This is the bottom half of a pocket quadcopter's body. Datum: ground z = 0, x and y from midway between the arms' axes, nose +y, in mm.

- Meets the upper body at z 13.0, in an outline 24.6 wide at the waist, y −29.9 to 32.1.
- Four arms turn about vertical axes at (±17.1, ±19.2). Eye bore 3.2, underside z 13.1, height 3.8. Teeth 0.25 deep under each eye must click open and at 90°. A rubber ring above each eye presses it down, with 3.4 N when seated and 17 N on the teeth's tops.
- Each motor's two leads, 0.5 thick, pass from the arm into the body just above z 13.0, and must not be pinched under the upper body's edge.
- On these axes the upper body seats at z 18.6 under 1.4 × 5 screws.
- Battery, 17 × 30 × 7, enters centrally from below; top at z 11.5.
- A door 18.6 wide, y −26.2 to 15.7, closes the floor at z 2.4 to 3.5.
- Video board: underside z 13.5, 19.2 wide (21.2 from y 0.7 to 9.3), y −0.5 to 26.3. Its 0.95 W must not overheat the battery. Its antenna, a wire 0.5 thick, comes down at (7.0, 22.4) and lies across the body at z 6.0.
- Insulating sheet between battery and video board: underside z 12.5, 0.2 thick, 17.8 wide (21.2 where the board is), y −15.0 to 15.5.
- Camera: 6.5 square, 3.2 deep, axis z 13.0, back y 26.8. Its lens, 5.4 across, stands 1.7 out of the front.
- Load: 10 N upward, 15 from an arm's axis.
- 200,000 a year.

Nearly everything in the body rests on this piece, so I mould it in ABS with walls of 0.95 mm and a 1.1 mm floor, parted at z 13.0. Posts of 3.0 mm carry the arms and rise to z 18.6, cored for the screws. Three teeth on each collar make the click. A landing puts 10 N × 15 mm on a post, 57 MPa if it stood alone. It needs the upper body to hold its tip, and each flat lug gets a web underneath.

The battery's bay is 18.2 × 31 mm and widens 0.3 mm on each side toward the door, which leads the battery in and lets the mould draw. Three bridges 1 mm thick stop it at z 11.5. Ledges carry the video board 2 mm above the battery, and four slots under the board's front end let its heat out. The camera's pocket is open at the top, with half the lens hole in its front wall, so the camera drops in.

The part in build123d (millimetres):

```python
"""Lower cover."""

import math
from build123d import *

wall = 0.95  # of the shells
plate = 1.1  # floors, lugs, arms and feet
rib_t = 1.1
draft = 0.6
play = 0.1  # each side of what moves or drops in
belly_z = 2.4
floor_z = belly_z + plate
seam_z = 13.0  # lower cover to chassis
nose_y, tail_y = 32.1, -29.9
waist_half = 12.3
side_fall, side_run, side_fullness = 2.45, 30, 2.8  # the sides draw in toward the ends
end_half, end_sag = 7.8, 0.3
corner_clip = 1.55
belly_inset, belly_shorter, belly_r = 0.7, 1.4, 1.5
chin_y, chin_r = 18.0, 20
hinge_x, hinge_y = 17.1, 19.2
arm_angle = 23  # from sideways
lug_r = 4.2
lug_flare = 13.5
lug_back = 11
head_z = 19.6
post_d = 3.0
post_z = 18.6
gusset_x, gusset_slope = -1.0, 30
fence_xs, fence_t, fence_h = (-8.2, -4.8), 0.9, 1.6
pilot_d = 1.05
pivot_screw_l = 5
eye_r = 2.65
arm_z0 = seam_z + play
teeth, tooth_h, tooth_top, tooth_flank, tooth_turn = 3, 0.25, 7, 8, 15  # top, flank and the first tooth's place in degrees round the post
cell_w, pouch_l, cell_t = 17.0, 28.0, 7.0
guard_l = 2.0
cell_l = pouch_l + guard_l
pad_fitted = 1.0
cell_z = floor_z + pad_fitted
bay_z = cell_z + cell_t
bay_half, bay_end, bay_lead_in, bay_corner = cell_w / 2 + 0.6, cell_l / 2 + 0.5, 0.3, 1.2  # it takes a pack of 18 x 31
bridge_w, bridge_t = 2.4, 1.0
sheet_z, sheet_half = bay_z + bridge_t, bay_half - 2 * play
door_half, door_front = bay_half + bay_lead_in - play, bay_end + bay_lead_in - play
door_waist_y, door_tail_half, door_tail_y = -17.5, 7.0, -23.7
latch_half = 3.0
latch_gap = 1.4
latch_y = door_tail_y - latch_gap - plate
rib_ys, stop_x = (0.0, 10.0), 6.0
vent_xs, vent_y, vent_size = (-3.9, -1.3, 1.3, 3.9), 21.5, (7.0, 1.4)
camera_w = 6.5
camera_l = 3.2
camera_y = 26.8
lens_d = 5.4
board_t = 0.8
beam_ys = (rib_ys[1], -12.5)
wifi_half = 9.6
ledge_z = seam_z + 0.5  # the Wi-Fi board lies here, 2 above the cell, with air on both sides of the sheet between them
wifi_z = ledge_z + board_t
wifi_antenna_at = (7.0, 22.4)
fork_xs, fork_z = (0.0, -5.4), 6.0  # the Wi-Fi antenna lies in two forks in the chin


def lean(height, angle=draft):
    return height * math.tan(math.radians(angle))


def half_width(y):
    return waist_half - side_fall * (abs(y) / side_run) ** side_fullness


def level(z):
    return Plane.XY.offset(z)


def plan(inset=0.0, shorter=0.0):
    """The body's outline, drawn in by inset all round and by shorter at both ends."""
    ends = [(nose_y - inset - shorter, 1), (tail_y + inset + shorter, -1)]
    front, rear = (y - way * (end_sag + corner_clip - 0.4 * inset) for y, way in ends)
    side = [(half_width(y) - inset, y) for y in (rear + (front - rear) * k / 8 for k in range(9))]
    with BuildSketch() as outline:
        with BuildLine():
            for hand in (1, -1):
                Spline(*[(hand * x, y) for x, y in side])
            for (y, way), (x1, y1) in zip(ends, (side[-1], side[0])):
                x0, y0 = end_half - 0.4 * inset, y - way * end_sag
                ThreePointArc((-x0, y0), (0, y), (x0, y0))
                for hand in (1, -1):
                    Line((hand * x0, y0), (hand * x1, y1))
        make_face()
    return outline.sketch


def through(*levels):
    """A solid through outlines of the body, each (z, inset, shorter)."""
    with BuildPart() as body:
        for z, *insets in levels:
            with BuildSketch(level(z)):
                add(plan(*insets))
        loft(ruled=True)
    return body.part


def drafted(outline, z0, z1, taper):
    """A block on an outline at z0, which narrows toward z1."""
    face = outline.faces()[0]
    with BuildPart() as block:
        extrude(face if face.normal_at().Z > 0 else -face, amount=abs(z1 - z0), taper=taper)
    return Pos(0, 0, z0) * (block.part if block.part.center().Z * (z1 - z0) > 0 else block.part.mirror(Plane.XY))


def prism(points, z0, z1, taper=draft):
    with BuildSketch() as outline:
        with BuildLine():
            Polyline(*points, close=True)
        make_face()
    return drafted(outline.sketch, z0, z1, taper)


def rib(x0, x1, y0, y1, z0, z1, taper=draft):
    (x0, x1), (y0, y1) = sorted((x0, x1)), sorted((y0, y1))
    return prism([(x0, y0), (x1, y0), (x1, y1), (x0, y1)], z0, z1, taper)


def turned(profile, x=0.0, y=0.0):
    """A round body from its (radius, z) profile, standing at x, y."""
    with BuildPart() as body:
        with BuildSketch(Plane.XZ):
            with BuildLine():
                Polyline(*profile, close=True)
            make_face()
        revolve(axis=Axis.Z)
    return Pos(x, y) * body.part


def across(profile, x, width):
    """A (y, z) profile drawn across the body, width wide about x."""
    with BuildPart() as body:
        with BuildSketch(Plane.YZ.offset(x)):
            with BuildLine():
                Polyline(*profile, close=True)
            make_face()
        extrude(amount=width / 2, both=True)
    return body.part


def at_lugs(shape):
    """Four copies of a feature of the front right lug: front left, front right, rear left, rear right."""
    right = Pos(hinge_x, hinge_y) * Rot(0, 0, arm_angle) * shape
    left = right.mirror(Plane.YZ)
    return [left, right, left.mirror(Plane.XZ), right.mirror(Plane.XZ)]


def lug_block(inset, z0, z1, edge=0.0):
    """A lug's outline, drawn in by inset, from z0 to z1, with the edge at z1 rounded."""
    r, flare = lug_r - inset, math.radians(lug_flare)
    heel = (r * math.sin(flare), -r * math.cos(flare))
    with BuildPart() as lug:
        with BuildSketch(mode=Mode.PRIVATE) as outline:
            with BuildLine():
                ThreePointArc((0, r), (r, 0), heel)
                Polyline(heel, (-lug_back, heel[1] - (lug_back + heel[0]) * math.tan(flare)), (-lug_back, r), (0, r))
            make_face()
        add(drafted(outline.sketch, z0, z1, draft))
        if edge:
            fillet([e for e in lug.edges().group_by(Axis.Z)[-1 if z1 > z0 else 0] if e.center().X > 1 - lug_back], edge)
    return lug.part


def lens_hole():
    """The camera looks through the seam at the nose."""
    with BuildPart() as hole:
        with BuildSketch(Plane.XZ.offset(-(camera_y + camera_l))):
            with Locations((0, seam_z)):
                Circle(lens_d / 2 + play)
        extrude(amount=-4)
    return hole.part


def pilot_hole(x, y, z0, z1):
    """The core hole of a thread-forming screw, with its lead-in."""
    r = pilot_d / 2
    return turned([(0, z0), (r, z0), (r, z1 - 0.2), (r + 0.2, z1), (0, z1)], x, y)


def door_outline(gap):
    right = [(door_half + gap, door_front + gap), (door_half + gap, door_waist_y - gap / 2), (door_tail_half + gap / 2, door_tail_y - gap)]
    with BuildSketch() as outline:
        Polygon(*[*right, *[(-x, y) for x, y in reversed(right)]][::-1], align=None)
        fillet(outline.vertices().filter_by_position(Axis.Y, door_waist_y - 1, door_front + 1), bay_corner - play + gap)
    return outline.sketch


def bay_room():
    """The cell's bay, which narrows from the door up to its bridges and so leads the cell in."""
    with BuildPart() as room:
        for z, more in ((floor_z, bay_lead_in), (bay_z, 0)):
            with BuildSketch(level(z)):
                RectangleRounded(2 * (bay_half + more), 2 * (bay_end + more), bay_corner - bay_lead_in + more)
        loft(ruled=True)
    return room.part


def door_opening():
    with BuildPart() as openings:
        with BuildSketch(level(floor_z)):
            add(door_outline(play))
            with Locations((0, (latch_y - play + door_tail_y + 1) / 2)):
                Rectangle(2 * (latch_half + 2 * play), door_tail_y + 1 - latch_y + play)
        extrude(amount=-plate - 0.5)
    return openings.part


def tub(inset):
    """The lower cover's body, drawn in by inset."""
    z = belly_z + inset * plate / wall
    part = (seam_z - z) / (seam_z - belly_z)
    with BuildPart() as body:
        add(through((z, inset + belly_inset * part, belly_shorter * part), (seam_z, inset, 0)))
        with BuildSketch(Plane.YZ):
            with BuildLine():
                sweep_up = CenterArc((chin_y, belly_z + chin_r), chin_r + belly_z - z, -90, 45)
                Polyline(sweep_up @ 0, (chin_y, 0), ((sweep_up @ 1).X, 0), sweep_up @ 1)
            make_face()
        extrude(amount=waist_half + 1, both=True, mode=Mode.SUBTRACT)
        under = [face for face in body.faces() if face.normal_at().Z < -0.8]
        fillet([edge for face in under for edge in face.edges() if sum(edge in other.edges() for other in under) == 1], belly_r - inset)
    return body.part


def gusset():
    """The web under a flat lug."""
    z, deep = seam_z - plate, lean(lug_back + gusset_x, gusset_slope)
    with BuildPart() as web:
        with BuildSketch(Plane.XZ):
            Polygon((gusset_x, z), (-lug_back, z), (-lug_back, z - deep), align=None)
        extrude(amount=rib_t, both=True)
        add(rib(-lug_back - 1, 0, -rib_t / 2 - play, rib_t / 2 + play, z, z - deep), mode=Mode.INTERSECT)
    return web.part


def detent_teeth(angle, root_z, tip_z):
    """A ring of teeth with radial flanks round a pivot, the first at this angle."""
    with BuildPart() as tooth:
        for r in (post_d / 2 - 0.3, eye_r + 0.3):
            top, root = lean(r, tooth_top / 2), lean(r, tooth_top / 2 + tooth_flank)
            with BuildSketch(Plane.YZ.offset(r)):
                with BuildLine():
                    Polyline((-root, root_z), (root, root_z), (top, tip_z), (-top, tip_z), close=True)
                make_face()
        loft(ruled=True)
    return [Rot(0, 0, angle + 360 * k / teeth) * tooth.part for k in range(teeth)]


def pivot_post():
    """The post, its collar with the detent's teeth, and the fence that keeps the motor's leads from under the upper body's edge."""
    r, fence = post_d / 2, wall + play - lug_r
    with BuildPart() as post:
        add(detent_teeth(tooth_turn, arm_z0, arm_z0 + tooth_h))
        add(turned([(0, seam_z), (eye_r - play, seam_z), (eye_r - 1.5 * play, arm_z0 + 2 * tooth_h), (0, arm_z0 + 2 * tooth_h)]), mode=Mode.INTERSECT)
        add(turned([(0, seam_z), (eye_r + play, seam_z), (eye_r, arm_z0), (r, arm_z0), (r - 0.05, post_z - 0.3), (r - 0.35, post_z), (0, post_z)]))
        add(Rot(0, 0, lug_flare) * rib(*fence_xs, fence, fence + fence_t, seam_z, seam_z + fence_h, 3))
    return post.part


with BuildPart() as inside:
    for y in (beam_ys[1], *rib_ys):  # frames round the cell: a bridge on two ribs, which widen toward the pouch
        add(rib(-bay_half, bay_half, y - bridge_w / 2, y + bridge_w / 2, bay_z, sheet_z))
        for hand in (1, -1):
            flank = [(bay_half - play, bridge_w / 2 + 2 * play), (bay_half + 0.3, bridge_w / 2 + 2 * play), (bay_half + 1.5, rib_t / 2 + play), (waist_half, rib_t / 2 + play)]
            add(prism([(hand * x, y + way * half) for way in (1, -1) for x, half in flank[::way]], floor_z, sheet_z))
    for hand in (1, -1):
        for y in rib_ys:  # ledges that carry the Wi-Fi board; their ears place it
            x = half_width(y) - wall - play
            add(rib(hand * (sheet_half + play), hand * x, y - rib_t / 2, y + rib_t / 2, sheet_z, ledge_z, 0))
            add(rib(hand * (wifi_half + play), hand * x, y - rib_t / 2, y + rib_t / 2, ledge_z, wifi_z - 2 * play, 0))
        # the cell's end stops
        add(rib(hand * stop_x, hand * waist_half, -bay_end - bay_lead_in - rib_t, play - bay_end, floor_z, bay_z))
        add(rib(hand * stop_x, hand * (stop_x + rib_t + play), bay_end - play, bay_end + 3, floor_z, bay_z))
    add(bay_room(), mode=Mode.SUBTRACT)
    y = wifi_antenna_at[1]
    for x in fork_xs:
        add(across([(y - 1.6, belly_z), (y + 1.6, belly_z), (y + 1.5, fork_z + 1.6), (y + 0.8, fork_z + 1.6), (y + 0.3, fork_z + 0.5), (y + 0.25, fork_z - 0.25),
                    (y - 0.25, fork_z - 0.25), (y - 0.3, fork_z + 0.5), (y - 0.8, fork_z + 1.6), (y - 1.5, fork_z + 1.6)], x, 1.0))
    # the camera's pocket
    half, neck = camera_w / 2 + play, lens_d / 2 + 2 * play
    add(rib(-half - rib_t - play, half + rib_t + play, camera_y - rib_t - 1.5 * play, nose_y, floor_z, seam_z))
    add(rib(-half - play / 2, half + play / 2, camera_y - 1.5 * play, camera_y + camera_l + 1.5 * play, seam_z, floor_z), mode=Mode.SUBTRACT)
    add(rib(-neck, neck, camera_y + 1, nose_y + 1, seam_z, floor_z), mode=Mode.SUBTRACT)
    add(rib(-rib_t / 2, rib_t / 2, camera_y - rib_t / 2, nose_y, floor_z, seam_z - half))
    add(rib(-half, half, camera_y - rib_t, camera_y - 2 * play, seam_z, ledge_z))  # the Wi-Fi board's front ledge
    with BuildPart(mode=Mode.INTERSECT):
        add(tub(wall / 2))
        add(through((seam_z, wall / 2), (wifi_z, wall / 2)))
with BuildPart() as cover:
    add(tub(0))
    add(at_lugs(lug_block(0, seam_z, seam_z - plate, 0.3)))
    add(at_lugs(gusset()))
    add(tub(wall), mode=Mode.SUBTRACT)
    add(door_opening(), mode=Mode.SUBTRACT)
    with BuildSketch(level(belly_z - 1)):  # vents under the Wi-Fi board
        with Locations(*[(x, vent_y) for x in vent_xs]):
            SlotOverall(*vent_size, rotation=90)
    extrude(amount=seam_z - belly_z, mode=Mode.SUBTRACT)
    add(inside.part)
    add(lens_hole(), mode=Mode.SUBTRACT)
    add(at_lugs(pivot_post()))
    add(at_lugs(pilot_hole(0, 0, head_z - pivot_screw_l - 0.7, post_z)), mode=Mode.SUBTRACT)

result = cover.part
```
